When air fails, a sprung pin keeps a sprue picker's raised arm from dropping into the mould. This bracket hangs the pin's cylinder from the carriage.

- Datum: a vertical flat pad on the carriage, 33 mm wide and 21 mm high. The pin's axis is horizontal, square to the pad's plane, and 96 mm below the pad's middle.
- Two M5 threads in the pad take the bracket's screws. They are level, 16 mm apart, 95.5 mm above the pin's axis and evenly to each side of it.
- The cylinder is 32 mm square and stands on the side away from the arm. Four M4 screws pass through it on a 22 mm square and reach 4.6 mm past its face.
- The 8 mm pin crosses the pad's plane toward the arm. The arm's end plate passes 2 mm from that plane.
- Worst load: 220 N down on the pin, 7 mm beyond the plane, after a 1.5 mm drop.
- 400 a year, for an oily workshop.

Pad and cylinder face can share one plane, so a flat plate does the job without a bend: S235, laser-cut, tapped and nickel-plated. It lies against the pad, and its arm side stays in the pad's plane, 2 mm clear of the passing end plate.

The thickness is 4.76 mm because the cylinder's screws thread straight into it. They fill 4.6 mm, more than the M4 diameter, without standing out toward the arm.

The pin's load acts 7 + 2.4 = 9.4 mm from the plate's middle: 220 × 9.4 = 2.1 N m. The weakest section is at the two 5.5 mm mounting holes, where 21 of the 32 mm width remain. Bending and pull make about 28 MPa there, an eighth of the yield strength.

The jolt of the drop uses that up. Over the 80 mm between its upper screws and the cylinder, the plate bends so far that 220 N lower the pin by 2070 × 80 × 9.4 / (210,000 × 288) = 0.026 mm. If nothing else gives, the 1.5 mm drop multiplies the load by 1 + √(1 + 2 × 1.5 / 0.026) = 12. That makes about 330 MPa at the holes, past the 235 MPa at which S235 yields. The section folds only at 21 × 4.76² / 4 × 235 = 28 N m, and the jolt brings 24 N m, so the arm stays up. The plate may keep a slight bend, and is then replaced.

An 8.5 mm hole clears the pin, so the cylinder guides it and not the plate.

CAD program (FreeCAD, mm):

```python
"""Lock bracket.

Z is up and +Y points toward the arm. The origin is not on the pad: the pad's plane is y = -50, its middle is near x = 12, z = -35.5,
and the pin's axis is at x = 13, z = -131.5.
"""

import FreeCAD as App
import Part
from FreeCAD import Vector

Y = Vector(0, 1, 0)
BOTH = (-1, 1)

CLEAR = {3: 3.4, 4: 4.5, 5: 5.5, 6: 6.6, 8: 9, 10: 11}
PLATE_5 = 4.76
LOCK_FACE = -50
LOCK_PAD_Z = (-46, -24)
PROFILE_Z = (-116, 780)
ARM_PLATE_Z = (PROFILE_Z[0] - 10, PROFILE_Z[0])
LOCK_X = 13
LOCK_GAP = 1.5
LOCK_HALF = 16
LOCK_ROD = 8
LOCK_Z = ARM_PLATE_Z[0] - LOCK_GAP - LOCK_ROD / 2
LOCK = Vector(LOCK_X, LOCK_FACE - PLATE_5, LOCK_Z)
LOCK_BRACKET_SCREWS = [Vector(LOCK_X + s * 8, LOCK_FACE - PLATE_5, -36) for s in BOTH]
LOCK_SCREWS = [LOCK + Vector(i * 11, 0, j * 11) for i in BOTH for j in BOTH]


def peg(places, d, length):
    """A cylinder on each place, along Y."""
    return [Part.makeCylinder(d / 2, length, at, Y) for at in places]


bottom = LOCK_Z - LOCK_HALF - 2
top = LOCK_PAD_Z[1] - 3
bracket = Part.makeBox(2 * LOCK_HALF, PLATE_5, top - bottom, Vector(LOCK_X - LOCK_HALF, LOCK_FACE - PLATE_5, bottom))
bracket = bracket.makeFillet(3, [e for e in bracket.Edges if abs(e.Length - PLATE_5) < 1e-6])

holes = peg(LOCK_BRACKET_SCREWS, CLEAR[5], PLATE_5)
holes += peg([LOCK], LOCK_ROD + 0.5, PLATE_5)
holes += peg(LOCK_SCREWS, 4, PLATE_5)

result = bracket.cut(holes)
Part.show(result)
```
